Cables on top of a small robot arm have to be kept in line while they slide a little with each movement: a flat cable 11 mm wide, 16 mm at its ends, and a thin two-core lead of 0.9 mm a core. The guide is used at two places, so two are made a year; at one of them the only thing to screw to is the top of a 4.5 mm wall, from 10.5 to 15 mm to one side of the arm's middle, and next to it a 20 mm wide servo case lies 0.2 mm below that level and must not be drilled. It should go on after the cables are laid, with 2 mm screws.

Since only one side offers a wall, the guide is a bridge with a single screwed foot. The foot is 2 mm thick and has two 2.3 mm holes, 6 mm apart, over the middle of the wall. The other end reaches 3 mm past the servo case.

The way underneath is 17 x 4 mm. That takes the flat cable and the lead side by side, and even the 16 mm cable ends. The whole bridge is 6 mm high and 12 mm long, so the cables get a line to follow and not an edge to bend over. The upper edges of both mouths are rounded by 0.8 mm, because the cables rub there.

It is printed in PETG standing on one end. The way then runs upright, needs no support and stays smooth in its roof.

The part in FreeCAD (millimetres):

```python
"""Ribbon guide. A bridge that is screwed on over the laid cables; they slide through its rounded mouths."""

import FreeCAD as App
import Part
from FreeCAD import Vector

UPPER_SIDES = (-15, 13.5)
GUIDE_L = 12
GUIDE_H = 6
GUIDE_WAY = (17, 4)


def holes(shape, places, d, depth, start=0):
    """Holes along the shanks of the screws at these places, from start to depth under their heads."""
    return shape.cut([Part.makeCylinder(d / 2, depth - start, place - Vector(0, 0, depth)) for place in places])


GUIDE_HOLES = [Vector(k * 3, UPPER_SIDES[0] + 2.3, 2) for k in (-1, 1)]

wide, high = GUIDE_WAY
far, near = UPPER_SIDES
arch = [
    (far - 0.5, 0),
    (-wide / 2, 0),
    (-wide / 2, high),
    (wide / 2, high),
    (wide / 2, 0),
    (near - 0.5, 0),
    (near - 0.5, GUIDE_H),
    (-wide / 2 - 2, GUIDE_H),
    (-wide / 2 - 2, 2),
    (far - 0.5, 2),
    (far - 0.5, 0),
]
profile = Part.Face(Part.makePolygon([Vector(-GUIDE_L / 2, y, z) for y, z in arch]))
guide = profile.extrude(Vector(GUIDE_L, 0, 0))

# The upper corners of the arch
corners = [e for e in guide.Edges if e.CenterOfMass.z > GUIDE_H - 0.01 and abs(e.CenterOfMass.x) < 0.01]
guide = guide.makeFillet(2, corners)

# The mouths, above and below the bridge
mouths = [
    e
    for e in guide.Edges
    if abs(e.CenterOfMass.x) > GUIDE_L / 2 - 0.01 and e.CenterOfMass.z > high - 0.1 and e.BoundBox.ZLength < 0.01
]
guide = guide.makeFillet(0.8, mouths)
guide = holes(guide, GUIDE_HOLES, 2.3, 2)

result = guide
Part.show(result)
```
